Fuses and contactors of a driverless vehicle lie under two layers of sheet: a fixed cover and, above it, the floor of a lifting platform. Both have the same opening, one over the other, and each needs a lid.

- Opening: 730 × 280 mm, corner radius 20 mm, in 3 mm steel sheet.
- Threads in that sheet: four M5, at the corners of a 755 × 305 mm rectangle centred on the opening.
- Beside the upper opening a load-carrying beam rests 182 mm from the opening's long centreline. The lid may not reach under it.
- One person must lift it off, through the upper opening for the lower lid.
- No load but its own weight; dry hall.
- 12 a year, the same lid for both places.

Nothing rests on this lid, so a flat laser-cut sheet is enough: S235, 3 mm thick, with no folds. It measures 780 × 330 mm with 10 mm corners and overlaps the opening by 25 mm all round. The screws sit in the middle of that overlap, 12.5 mm from both edges.

Half the width is 165 mm, so the lid stops 17 mm short of the beam. It weighs 0.78 × 0.33 × 0.003 × 7,850 = 6 kg, an easy lift for one person. The lower lid is bigger than the opening above it when held flat, but turned a quarter and tilted it passes through, since its 330 mm side is well below the 730 mm length.

The holes are 6.6 mm for M5 screws. That gives 0.8 mm of play each way, so lids swap freely between openings in two different sheets.

The part in CadQuery (millimetres):

```python
"""Service lid."""

import cadquery as cq

SHEET_T = 3
SERVICE_LID = (780, 330)
SERVICE_LAP = 25
CLEAR = {3: 3.4, 4: 4.5, 5: 5.5, 6: 6.6, 8: 9, 10: 11, 12: 13.5, 16: 17.5}  # ISO 273


def corners(w, h, x=0, y=0):
    """Four points, w by h apart, round (x, y)."""
    return [(x + i * w / 2, y + j * h / 2) for i in (-1, 1) for j in (-1, 1)]


SERVICE_SCREWS = corners(*(size - SERVICE_LAP for size in SERVICE_LID))


def make_service_lid():
    """With both lids off, fuses and contactors are reached between the platform's beams, even when it is down."""
    return (
        cq.Workplane("XY")
        .box(*SERVICE_LID, SHEET_T, centered=(True, True, False))
        .edges("|Z")
        .fillet(10)
        .faces(">Z")
        .workplane(origin=(0, 0, SHEET_T))
        .pushPoints(SERVICE_SCREWS)
        .hole(CLEAR[6])
    )


result = make_service_lid()
```
